Two of these carry the upper buffer tank of a laboratory cell at a fixed height, and users exchange them for a shorter pair when they run shorter gels. From the top of the 8 mm base plate, which has a 6.6 mm hole on the axis, a sleeve of 20.3 mm bore rises 50 mm; the tank's underside belongs at 156 mm, its 10.5 mm hole runs up to 216 mm, and an M8 cap nut, threaded 18.5 mm deep, seats at 217.8 mm on a squeezed rubber washer. Each one bears about 22 N from the full tank while its lid is pressed on and about 250 N from the hand-tight nut, is splashed with salt buffer, and is needed 600 times a year.

A shoulder sets the tank's height without any adjustment, so this is a stepped bar, turned from 20 mm acetal. Acetal stands the buffer, cuts cleanly and needs no coating.

The full diameter runs 156 mm up and fits the sleeve with 0.3 mm of play. Above it a 10 mm neck passes through the tank. The shoulder left round the 10.5 mm hole is 228 mm², so the nut's 250 N presses it with about 1.1 MPa.

The neck stops at 213 mm, 3 below the tank's top, so the nut pulls on the washer and never lands on the neck. The M8 tip ends at 234 mm. That puts 16.2 mm, two diameters, into the nut and leaves 2.3 mm before the end of its thread. At 250 N the tip sees about 7 MPa.

An M6 thread 18 deep in the foot takes a screw through the base.

CAD program (CadQuery, mm):

```python
"""Post."""

import cadquery as cq

GEL_H = 190
NOTCH_H = 20
GLASS_H = GEL_H + NOTCH_H
FOOT_H = 8
BASE_T = 8
REST_SEAT = 6
FLOOR_Z = FOOT_H + BASE_T
GLASS_Z = FLOOR_Z + REST_SEAT
TOP_Z = GLASS_Z + GLASS_H
TANK_H = 60
TANK_Z = TOP_Z - TANK_H
POST_D = 20
POST_H = TANK_Z - FLOOR_Z
NECK_D = 10
NECK_L = 57
TIP_D = 8
TIP_L = 21
POST_SCREW = 6
POST_TAP = 18
POST_DRILL = 21
EDGE = 0.5
TAP_DRILL = {4: 3.3, 6: 5, 8: 6.8}


def blind_thread(d, tapped, drilled, point=0.3):
    """The room of a tapped hole that goes up from z = 0; the drill's point is a share of its diameter."""
    core = TAP_DRILL[d]
    return (
        cq.Workplane("XZ")
        .polyline([(0, 0), (0, drilled + point * core), (core / 2, drilled), (core / 2, tapped),
                   (d / 2, tapped), (d / 2, 0)])
        .close()
        .revolve(360, (0, 0, 0), (0, 1, 0))
    )


result = (
    cq.Workplane("XY")
    .circle(POST_D / 2).extrude(POST_H)
    .faces(">Z").workplane().circle(NECK_D / 2).extrude(NECK_L)
    .faces(">Z").workplane().circle(TIP_D / 2).extrude(TIP_L)
    .faces("<Z").edges().chamfer(EDGE)
    .faces(">Z").edges().chamfer(2 * EDGE)
    .cut(blind_thread(POST_SCREW, POST_TAP, POST_DRILL))
)
```
